The nose leg of a small aircraft turns in the keel, and I need the bearing for it. 20 a year.

The keel is an aluminium tube, 30 mm square with 1.5 mm walls, lying level; you may choose the hole through it. The leg's stem is 8 mm spring wire and stands upright in the middle. Below the keel a steering arm with a hub of 16 mm diameter is fixed to the stem and pushes up. Above the keel a collar of 15 mm diameter keeps the stem from dropping; it runs 0.1 mm clear of the keel's top face.

In a hard landing the wheel is pushed up with 935 N, 45 mm behind the stem. Steering is slow, 25 degrees each way. Dust and rain get in, and nobody will grease it often.

Thin tube walls alone would be bell-mouthed by the leg, so the bearing spans the full 30 mm of the keel. It is bonded in and ends level with the top face, under the collar.

A landing tips the stem with 935 x 45 = 42 N m. Over 32 mm of length and 8.1 mm of bore, the pressure peaks near 6 x 42,000 / (8.1 x 32^2) = 30 MPa at the ends. Phosphor bronze takes that at slow movement, and tolerates dirt and little grease.

The flange underneath is 16 mm across, like the hub that bears on it, and 2 mm thick. The upward push gives 935 / 150 mm2 = 6 MPa there.

The bore is 8.1 mm, for 0.1 mm of play. The outside is only 10 mm, so the hole takes little from the keel's walls. A 0.5 mm chamfer leads it in. It is turned, drilled and parted in one set-up.

CAD program (CadQuery, mm):

```python
"""Steering bush. Bonded through the keel; the steering arm bears on its flange."""

import cadquery as cq

GEAR_TUBE = 30
NOSE_WIRE = 8
BUSH_D, BUSH_FLANGE, BUSH_PLAY = 10, (16, 2), 0.1


def turned(*points):
    return cq.Workplane("XZ").polyline(points).close().revolve(360, (0, 0), (0, 1))


r, bore, (flange, t) = BUSH_D / 2, (NOSE_WIRE + BUSH_PLAY) / 2, BUSH_FLANGE

result = turned((bore, -t), (flange / 2, -t), (flange / 2, 0), (r, 0), (r, GEAR_TUBE - 0.5), (r - 0.5, GEAR_TUBE), (bore, GEAR_TUBE))
```
